A battery clamp has two hand levers on one pin. This lever holds the pin, which must neither turn nor come out. Datum: pivot axis, x to the tail, z to the open side, y along the pin.

- Other lever's ears: 7.2 mm radius, outer faces at y = ±9, swinging 56°.
- Pin, pushed in from -y: 13 mm head with its underside at y = -11.4 and flats 11 mm apart, rising 29.5° toward the tail; 10 mm shank; 6.2 mm split end reaching y = 12.4, with barbs behind which it is 5.1 mm across flats from y = 9.8 to 11.2.
- Live jaw: underside z = -13.4, 13.2 mm wide; 2.5 x 6 mm thread-forming screw at x = -30.3 through 1 mm sheet.
- Spring: 2 mm foot, underside z = -17.9, y = -5.6, ending at x = 29.8.
- Lead: 4.8 mm jacket, in the other lever only. It leaves through that lever's tail, about 1 mm proud of the rim, and the two tails meet when squeezed.
- Loads: 34 N at the jaw, 31 N at each end of the pin; a 200 N knock at the jaw's front teeth when the clamp snaps shut.

Red and insulating; 500,000 a year.

The ears need the space in line with the side walls, so the pin is held outside them. Two discs, 18.3 mm across and 3 mm thick, stand 0.4 mm clear of the ears, and the rim is notched to 7.6 mm radius to let them swing.

One disc has a 10.1 mm hole and a pocket 1 mm deep, 11.3 mm across its flats, which stops the pin turning. The other has a lip with an opening 5.3 mm wide. A ramp leads the barbs in, and they spring out into a recess 1.5 mm deep, where the pin's end lies flush.

The rest is a channel with 2 mm walls, moulded in red PA6-GF30 for stiffness under the lasting spring load. It parts along the rim and across the discs, with a slide for each disc. Ribs and a boss carry the jaw; the blind pilot hole keeps the live screw covered by 1 mm. A low rib and a ridge locate the spring's foot.

The model, in FreeCAD:

```python
"""Upper lever. Its two discs stand outside the side walls, cover the ears and hold the pin. It is fitted turned over."""

from math import cos, hypot, radians, sin, sqrt, tan

import FreeCAD as App
import Part
from FreeCAD import Vector

closed_angle = 29.5  # between the backs of the two levers
nose_x, tail_x = -37, 58
nose_z, tail_z, back_z = -12.2, -13.5, -20
jaw_slope, handle_slope = 7.5, 10.5  # of the rim
width = 18  # at the pivot
wall, end_wall, floor_t, floor_r, root_r = 2, 1.5, 2.1, 0.7, 0.4
side_draft, end_draft, rib_draft = 1, 3, 0.5
end_r, edge_r = 2.5, 1.6
finger_grooves, groove_x, groove_pitch = 3, 26.7, 10
groove_r, groove_depth, groove_blend = 6, 0.9, 2.5
flank_r, front_flank, rear_flank = 6, 68, 60  # slopes up to the notch, tangent to flank_r about the pivot
upper_blends = (2.5, 1.5)  # rim to flank, front and rear
notch_r, notch_slope = 7.6, 33  # clears the lower lever's ear
disc_d, disc_edge = 18.3, 0.4
disc_t, disc_gap, recess_depth = 3, 0.4, 1.5
seat_z, rib_t, rear_rib_x, nose_rib_y = -13.4, 1, -18.5, 2.2  # ribs that carry the jaw
stop_w, stop_z, stop_play = 3.6, -10.2, 0.15  # ribs behind the jaw that stop it sliding toward the tail
screw_x = -30.3  # a 4.5 mm screwdriver passes the other jaw when the clamp is open
boss_d, pilot_d, pilot_depth, pilot_mouth = 5, 2.1, 5.6, 2.6
guide_l, guide_h, guide_play = 10, 2.2, 0.4  # ribs beside and behind the spring's foot
cable_w, cable_z = 4.4, -15  # notch in the tail, with room for the other lever's lead when the tails meet
tray_end_x = -16.5
barrel_x = -13
wing_l = 4
grip_l = 2.5
wing_gap = 1.5
pin_d = 6.2
pin_play = 0.3
lip_w = 5.3
ramp_l = 0.8
shank_d = 10
head_d = 13
head_w = 11
seat_play, pocket_depth, pocket_draft = 0.1, 1, 15  # the pin's seat in the disc on -y
wire_d, coil_d, coils, coil_pitch = 2, 13.5, 5, 2.1
leg_angle = 22
foot_l = 6
floor_z = back_z + floor_t
hole_d = pin_d + pin_play
face_y = width / 2 + disc_gap + disc_t
lip_y, head_y = recess_depth - face_y, face_y - pocket_depth
grip_x = barrel_x + wing_l + wing_gap
barrel_end_x = grip_x + grip_l


def polar(r, angle):
    return Vector(r * cos(radians(angle)), 0, r * sin(radians(angle)))


def meet(p, p_angle, q, q_angle):
    """Where two lines cross, each given by a point and an angle."""
    across = polar(1, q_angle + 90)
    return p + polar((q - p).dot(across) / polar(1, p_angle).dot(across), p_angle)


wrap = coils * 360 + 180 - closed_angle - 2 * leg_angle
leg_y = coil_pitch * wrap / 720
leg_root = polar(coil_d / 2, 270 - leg_angle)
knee = meet(leg_root, -leg_angle, Vector(0, 0, floor_z + wire_d / 2), 0)
toe = knee + Vector(foot_l, 0, 0)
guide_y, ridge_x = leg_y - wire_d / 2 - guide_play - rib_t / 2, toe.x + guide_play + rib_t / 2


def polygon(points):
    """A flat face with the given corners."""
    return Part.Face(Part.makePolygon([*points, points[0]]))


def rounded(solid, points, radius):
    """The solid with its edges along Y filleted where they pass the points, seen along Y."""
    edges = [
        e for e in solid.Edges
        if any(all(hypot(v.X - p.x, v.Z - p.z) < 1e-4 for v in e.Vertexes) for p in points)
    ]
    return solid.makeFillet(radius, edges)


def trough(side, end, bottom, corner, edge, grooves=0):
    """A lever's drafted, rounded body before the rim is cut, set in by side, end and bottom."""
    low, lean = back_z + bottom, tan(radians(end_draft))
    tail = [Vector(tail_x - end + (z - tail_z) * lean, -width, z) for z in (low, disc_d)]
    nose = [Vector(nose_x + end - (z - nose_z) * lean, -width, z) for z in (disc_d, low)]
    groove_w = 2 * sqrt(groove_r**2 - (groove_r - groove_depth) ** 2)

    start, outline, groove_edges = nose[1], [], []
    for i in range(grooves):
        x = groove_x + (i - (grooves - 1) / 2) * groove_pitch
        front_edge, rear_edge = Vector(x - groove_w / 2, -width, low), Vector(x + groove_w / 2, -width, low)
        outline += [
            Part.makeLine(start, front_edge),
            Part.Arc(front_edge, Vector(x, -width, low + groove_depth), rear_edge).toShape(),
        ]
        groove_edges += [front_edge, rear_edge]
        start = rear_edge
    outline += Part.makePolygon([start, *tail, *nose]).Edges
    body = Part.Face(Part.Wire(outline)).extrude(Vector(0, 2 * width, 0))
    if grooves:
        body = rounded(body, groove_edges, groove_blend)
    body = rounded(body, (nose[1], tail[0]), corner)

    section = polygon([
        Vector(-2 * tail_x, way * (width / 2 - side + z * tan(radians(side_draft))), z)
        for way, z in ((1, low - 1), (1, disc_d), (-1, disc_d), (-1, low - 1))
    ]).extrude(Vector(4 * tail_x, 0, 0))
    body = body.common(section)
    faces = sorted(body.Faces, key=lambda f: f.CenterOfMass.y)
    return body.makeFillet(
        edge, [e for f in (faces[0], faces[-1]) for e in f.Edges if e.CenterOfMass.z < disc_d - 1])


def slot(start, end):
    """The outline of a rib with round ends, from tip to tip."""
    along = (end - start).normalize() * (rib_t / 2)
    across = Vector(-along.y, along.x, 0)
    a, b = start + along, end - along
    return Part.Wire([
        Part.makeLine(a - across, b - across),
        Part.Arc(b - across, end, b + across).toShape(),
        Part.makeLine(b + across, a + across),
        Part.Arc(a + across, start, a - across).toShape(),
    ])


def drafted(outline, top, bottom):
    """A rib with the given outline at the top, thicker towards the bottom."""
    spread = (top - bottom) * tan(radians(rib_draft))
    foot = outline.makeOffset2D(spread, 2).Wires[0]
    return Part.makeLoft(
        [outline.translated(Vector(0, 0, top)), foot.translated(Vector(0, 0, bottom))], True, True)


# All that lies under the rim, which is notched for the lower lever's ears
nose_rim, tail_rim = Vector(nose_x, 0, nose_z), Vector(tail_x, 0, tail_z)
front, rear = polar(flank_r, 90 + front_flank), polar(flank_r, 90 - rear_flank)
front_root = meet(nose_rim, jaw_slope, front, front_flank)
rear_root = meet(tail_rim, -handle_slope, rear, -rear_flank)
tip = Vector(0, 0, -notch_r / cos(radians(notch_slope)))
left, right, low = nose_x - wall, tail_x + wall, back_z - wall
below_rim = polygon([
    Vector(left, 0, low), Vector(right, 0, low), Vector(right, 0, tail_z), tail_rim,
    rear_root, meet(tip, notch_slope, rear, -rear_flank),
    tip, meet(tip, -notch_slope, front, front_flank),
    front_root, nose_rim, Vector(left, 0, nose_z),
]).extrude(Vector(0, width + 2 * wall, 0)).translated(Vector(0, -width / 2 - wall, 0))
for point, radius in zip((front_root, rear_root, tip), (*upper_blends, notch_r)):
    below_rim = rounded(below_rim, [point], radius)

# Ribs: the jaw seat, the stops behind the jaw and the spring guides
spine = Part.Face(slot(Vector(screw_x, 0, 0), Vector(barrel_end_x, 0, 0))).extrude(Vector(0, 0, -1))
seat = spine.multiFuse(
    [Part.makeCylinder(boss_d / 2, 1, Vector(screw_x, 0, -1))]
    + [Part.makeBox(rib_t, width, 1, Vector(x - rib_t / 2, -width / 2, -1)) for x in (screw_x, rear_rib_x)]
    + [Part.makeBox(screw_x - nose_x, rib_t, 1, Vector(nose_x, y - rib_t / 2, -1))
       for y in (-nose_rib_y, nose_rib_y)]
).removeSplitter()
seat = seat.makeFillet(floor_r, [
    e for e in seat.Edges
    if abs(e.CenterOfMass.z + 0.5) < 0.01
    and nose_x + end_wall < e.CenterOfMass.x < tray_end_x
    and abs(e.CenterOfMass.y) < boss_d
])
seat_outline = max(seat.Faces, key=lambda f: f.CenterOfMass.z).OuterWire

stop_x = tray_end_x + stop_play + rib_t / 2
stops = [
    drafted(slot(Vector(stop_x, y - stop_w, 0), Vector(stop_x, y + stop_w, 0)), stop_z, back_z)
    for y in (-width / 2, width / 2)
]

guide_end_x, half_t = ridge_x + rib_t - guide_l, rib_t / 2
bend = Vector(ridge_x, guide_y, 0)
guide_outline = Part.Wire([
    *Part.makePolygon([
        Vector(ridge_x + half_t, width / 2, 0),
        Vector(ridge_x - half_t, width / 2, 0),
        Vector(ridge_x - half_t, guide_y + half_t, 0),
        Vector(guide_end_x, guide_y + half_t, 0),
    ]).Edges,
    Part.Arc(
        Vector(guide_end_x, guide_y + half_t, 0),
        Vector(guide_end_x - half_t, guide_y, 0),
        Vector(guide_end_x, guide_y - half_t, 0),
    ).toShape(),
    Part.makeLine(Vector(guide_end_x, guide_y - half_t, 0), Vector(ridge_x, guide_y - half_t, 0)),
    Part.Arc(
        Vector(ridge_x, guide_y - half_t, 0),
        bend + Vector(half_t * cos(radians(45)), -half_t * sin(radians(45)), 0),
        Vector(ridge_x + half_t, guide_y, 0),
    ).toShape(),
    Part.makeLine(Vector(ridge_x + half_t, guide_y, 0), Vector(ridge_x + half_t, width / 2, 0)),
])
guide = drafted(guide_outline, floor_z + guide_h, floor_z - 1)
ribs = Part.makeCompound([
    drafted(seat_outline, seat_z, back_z),
    *stops,
    guide,
    guide.mirror(Vector(0, 0, 0), Vector(0, 1, 0)),
])

# The room inside, rounded where the ribs meet its floor and walls
hollow = trough(wall, end_wall, floor_t, floor_r + 0.1, floor_r)
skin = hollow.Shells[0]


def at_root(edge):
    """Whether an edge lies both on the ribs and on the skin of the hollow."""
    middle = Part.Vertex(edge.discretize(3)[1])
    return middle.distToShape(ribs)[0] < 1e-3 and middle.distToShape(skin)[0] < 1e-3


room = hollow.cut(ribs)
room = room.makeFillet(root_r, [e for e in room.Edges if at_root(e)])

# The channel with its cable notch and screw hole
cable_notch = Part.Face(Part.Wire([
    Part.Arc(
        Vector(tail_x, -cable_w / 2, cable_z),
        Vector(tail_x, 0, cable_z - cable_w / 2),
        Vector(tail_x, cable_w / 2, cable_z),
    ).toShape(),
    *Part.makePolygon([
        Vector(tail_x, cable_w / 2, cable_z),
        Vector(tail_x, cable_w / 2, cable_z + cable_w),
        Vector(tail_x, -cable_w / 2, cable_z + cable_w),
        Vector(tail_x, -cable_w / 2, cable_z),
    ]).Edges,
])).extrude(Vector(-2 * wall, 0, 0))
screw, down = Vector(screw_x, 0, seat_z), Vector(0, 0, -1)
lever = (
    trough(0, 0, 0, end_r, edge_r, finger_grooves)
    .cut(room)
    .common(below_rim)
    .cut(cable_notch)
    .cut(Part.makeCylinder(pilot_d / 2, pilot_depth, screw, down))
    .cut(Part.makeCone(pilot_mouth / 2, 0, pilot_mouth / 2 / tan(radians(82 / 2)), screw, down))
)

# The disc on +y, with a drafted inner face above the rim
inner_y, inner_lean = width / 2 + disc_gap, disc_d * tan(radians(rib_draft))
gap = polygon([
    Vector(-disc_d, width / 2 - wall, -disc_d), Vector(-disc_d, inner_y - inner_lean, -disc_d),
    Vector(-disc_d, inner_y + inner_lean, disc_d), Vector(-disc_d, width / 2 - wall, disc_d),
]).extrude(Vector(2 * disc_d, 0, 0)).cut(below_rim)
disc = Part.makeCylinder(disc_d / 2, disc_t + disc_gap + wall / 2, Vector(0, face_y, 0), Vector(0, -1, 0))
disc = disc.makeFillet(disc_edge, [max(disc.Edges, key=lambda e: e.CenterOfMass.y)]).cut(gap)

# The way of the pin, drawn with its head on +y: wide for its shank, then a cone down to the lip
bore_y, bore_r = disc_t - face_y - ramp_l, (shank_d + seat_play) / 2
bore = polygon([
    Vector(0, bore_y, 0), Vector(lip_w / 2, bore_y, 0), Vector(bore_r, bore_y + bore_r - lip_w / 2, 0),
    Vector(bore_r, face_y, 0), Vector(0, face_y, 0),
]).revolve(Vector(0, 0, 0), Vector(0, 1, 0), 360)

# A pocket for the head in one disc
flare = pocket_depth * tan(radians(pocket_draft))
pocket_r, pocket_h = (head_d + pin_play) / 2, (head_w + pin_play) / 2
pocket_flats = polygon([
    Vector(-head_d, head_y, -pocket_h), Vector(-head_d, face_y, -pocket_h - flare),
    Vector(-head_d, face_y, pocket_h + flare), Vector(-head_d, head_y, pocket_h),
]).extrude(Vector(2 * head_d, 0, 0))
pocket = Part.makeCone(
    pocket_r, pocket_r + flare, pocket_depth, Vector(0, head_y, 0), Vector(0, 1, 0)
).common(pocket_flats)

# A lip and a recess for the barbs in the other
lip = Part.makeBox(lip_w, -lip_y, 2 * hole_d, Vector(-lip_w / 2, lip_y, -hole_d))
recess = Part.makeBox(2 * hole_d, recess_depth, 2 * hole_d, Vector(-hole_d, -face_y, -hole_d))
barb_hole = Part.makeCylinder(
    hole_d / 2, face_y, Vector(0, -face_y, 0), Vector(0, 1, 0)
).common(lip.fuse(recess))

# The pin's seat is turned over, which brings the head to -y
disc_holes = (
    bore.fuse(pocket).fuse(barb_hole)
    .rotated(Vector(0, 0, 0), Vector(1, 0, 0), 180)
    .rotated(Vector(0, 0, 0), Vector(0, 1, 0), -closed_angle)
)

result = (
    lever.fuse(disc)
    .fuse(disc.mirror(Vector(0, 0, 0), Vector(0, 1, 0)))
    .cut(disc_holes)
    .removeSplitter()
)
Part.show(result)
```
